In a cart's lift drive this shaft links a central gearbox to a mitre gearbox, turning at 560 rpm with up to 20 N m if one side jams. The two gearboxes' 16 mm shaft ends face each other 107 mm apart; at each end a jaw coupling with a 16 mm gap between shafts joins them, and its hub has a 16 mm bore, a 5 mm keyway and 19.5 mm of length on this shaft. Both gearboxes stay bolted down when the shaft is changed, so each hub must be able to slide back 15 mm to part its jaws; two shafts in each cart make 200 a year.

The gaps fix the length: 107 − 2 × 16 = 75 mm. What remains is to let the hubs move.

Each end is turned to 15.98 mm for 34.5 mm, which is the hub's 19.5 mm plus its 15 mm of travel. Only 6 mm of the 19 mm bright C45 bar is left in the middle, as a shoulder that stops both hubs.

A keyway for a 5 × 5 × 16 mm key is milled 3 mm deep near each end. On the 13 mm core left under it, 20 N m gives 46 MPa in shear, which C45 carries without hardening. The end edges are chamfered 0.5 mm so that the hubs start easily.

CAD program (CadQuery, mm):

```python
"""Cross shaft."""

import cadquery as cq

LEAD_IN = 0.5
SCREW_Y = 300
SHAFT_D = 16
SHAFT_BAR = 19
SLIP = 0.02
STUB_END = 75
SHAFT_GAP = 16
KEY_W = 5
KEY_L = 16
KEY_DEPTH = 3
KEY_BACK = 11
COUPLING_L = 55
HUB_SLIDE = 15  # a link shaft's hubs slide back so far, and it then lifts out between its bolted neighbours
WORM_Y = 43
LINE_Y = SCREW_Y - WORM_Y


def turned(profile):
    """A body of revolution about Z through (diameter, z) corners."""
    return (
        cq.Workplane("XZ")
        .polyline([(d / 2, z) for d, z in profile])
        .close()
        .revolve(360, (0, 0), (0, 1))
    )


def keyway(z):
    """The keyway at height z of a 16 mm shaft along Z, on its +X side."""
    plane = cq.Plane(origin=(SHAFT_D / 2 - KEY_DEPTH, 0, z), xDir=(0, 0, 1), normal=(1, 0, 0))
    return cq.Workplane(plane).slot2D(KEY_L, KEY_W).extrude(KEY_W)


SHAFT_FIT = SHAFT_D - SLIP
CROSS_SHAFT_L = LINE_Y - 2 * (STUB_END + SHAFT_GAP)


def shaft_profile(length):
    shoulder = length / 2 - (COUPLING_L - SHAFT_GAP) / 2 - HUB_SLIDE
    half = [
        (SHAFT_BAR, shoulder - 0.3),
        (SHAFT_BAR - 0.6, shoulder),
        (SHAFT_FIT, shoulder),
        (SHAFT_FIT, length / 2 - LEAD_IN),
        (SHAFT_FIT - 1, length / 2),
        (0, length / 2),
    ]
    return [(d, -z) for d, z in half[::-1]] + half


length = CROSS_SHAFT_L

shaft = turned(shaft_profile(length))
for side in (-1, 1):
    shaft = shaft.cut(keyway(side * (length / 2 - KEY_BACK)))

result = shaft
```
